A sensor head tilts on a one-sided arm. Design the fixed axle that carries it, with the tilt motor housed inside. Distances run from the arm's outer face towards the head.

- Arm: 4 mm plate, 25.2 mm hole, four M2.5 threads on a 31 mm circle. The axle goes in from outside.
- On the axle: two 25 x 37 x 7 bearings at 6 to 13 and 18 to 25 mm, then a ring magnet to 31 mm, then a 1.2 mm retaining ring for a 25 mm shaft. A spring preloads them.
- Motor: 22 mm in diameter, front face at 74 mm, 10 mm pilot, three M2 threads on 17 mm. Its terminals end 4.5 mm outside the arm, where a lead leaves sideways. A flat lid covers them.
- Motor torque is limited to 1.9 N m.
- A hand may push with 150 N at the head's far end, 91 mm from the datum.
- Outdoors; one piece yearly.

With a 22 mm motor inside 25 mm bearings there is little wall to share out. A 22.2 mm bore leaves 1.4 mm, which only a turned piece holds evenly. I take 6061-T6 bar.

The push gives 150 × 0.091 = 13.7 N m at the arm. The 25 / 22.2 mm tube has 580 mm³, so it sees 24 MPa. The retaining ring's groove, 23.9 mm across, cuts the wall to 0.85 mm. It lies beyond both bearings, where only the share of the head's bending load that reaches the motor's shaft still passes. The motor's weight, its 1.9 N m, the spring's preload and any pull along the axle remain.

Beyond the groove the outside drops to 24.8 mm with a short taper, so the long nose slips through the bearings and only the last part fits closely. A 3 mm floor at the end carries the motor on its pilot.

Outside the arm is a 37 mm flange, 5 mm thick, which just hides the terminals. Four 2.9 mm holes take the screws, and a 4 mm slot lets the lead out under the lid. Left open, the slot would let rain in beside the lead, onto the motor's terminals, so I fill it round the lead with non-setting sealant, and bed the lid in the same. The sealant stays soft, so lid and motor still come out; both places are sealed afresh when they go back.

The model, in CadQuery:

```python
"""Trunnion. A hollow axle, with the tilt motor inside it; z = 0 is the outer face of the arm (the yoke), and z runs outward, so the brief's distances are negative here."""

import cadquery as cq

CLEARANCE = {2: 2.4, 2.5: 2.9, 3: 3.4, 4: 4.5, 5: 5.5, 6: 6.6, 8: 9}  # ISO 273 medium
LEAD_IN = 0.5
HEAD_MOTOR_D = 22
HEAD_MOTOR_PCD = 17
HEAD_PILOT_D = 10
MOTOR_WALL = 3
MAGNET_W = 6
YOKE_X = -44
TRUNNION_D = 37
TRUNNION_T = 5
TRUNNION_PCD = 31
TRUNNION_SLOT = 4
TILT_BEARING = (25, 37, 7)
TILT_SPACER_L = 5
TILT_CLIP = (23.9, 1.2)
TILT_MOTOR_X = 30
HEAD_W = 78
HEAD_LIP = 1
TILT_SEAT_X = HEAD_LIP - HEAD_W / 2
HEAD_FLOOR = TILT_SEAT_X + 2 * TILT_BEARING[2] + TILT_SPACER_L

TRUNNION_BORE, TRUNNION_FLOOR = HEAD_MOTOR_D + 0.2, YOKE_X - TILT_MOTOR_X
TRUNNION_END = TRUNNION_FLOOR - MOTOR_WALL
TRUNNION_GROOVE = (YOKE_X - HEAD_FLOOR - MAGNET_W - TILT_CLIP[1] - 0.1, YOKE_X - HEAD_FLOOR - MAGNET_W)

stem, nose, (far, near) = TILT_BEARING[0], TILT_BEARING[0] - 0.2, TRUNNION_GROOVE

# half section, from (radius, z) corners
profile = [
    (HEAD_PILOT_D / 2, TRUNNION_END),
    (nose / 2 - LEAD_IN, TRUNNION_END),
    (nose / 2, TRUNNION_END + LEAD_IN),
    (nose / 2, far - 5),
    (stem / 2, far - 3),
    (stem / 2, far),
    (TILT_CLIP[0] / 2, far),
    (TILT_CLIP[0] / 2, near),
    (stem / 2, near),
    (stem / 2, 0),
    (TRUNNION_D / 2, 0),
    (TRUNNION_D / 2, TRUNNION_T - 0.3),
    (TRUNNION_D / 2 - 0.3, TRUNNION_T),
    (TRUNNION_BORE / 2 + LEAD_IN, TRUNNION_T),
    (TRUNNION_BORE / 2, TRUNNION_T - LEAD_IN),
    (TRUNNION_BORE / 2, TRUNNION_FLOOR),
    (HEAD_PILOT_D / 2, TRUNNION_FLOOR),
]
part = cq.Workplane("XZ").polyline(profile).close().revolve(360, (0, 0), (0, 1))

# for the motor's lead; filled round it with non-setting sealant, in which the lid is bedded too
part = part.cut(
    cq.Workplane("XY", origin=(-TRUNNION_D / 2, 0, TRUNNION_T))
    .rect(TRUNNION_D, TRUNNION_SLOT)
    .extrude(-TRUNNION_SLOT)
)

part = part.cut(
    cq.Workplane("XY", origin=(0, 0, TRUNNION_T))
    .polarArray(TRUNNION_PCD / 2, 45, 360, 4)
    .circle(CLEARANCE[2.5] / 2)
    .extrude(-TRUNNION_T)
)
part = part.cut(
    cq.Workplane("XY", origin=(0, 0, TRUNNION_FLOOR))
    .polarArray(HEAD_MOTOR_PCD / 2, 90, 360, 3)
    .circle(CLEARANCE[2] / 2)
    .extrude(-MOTOR_WALL)
)

result = part
```
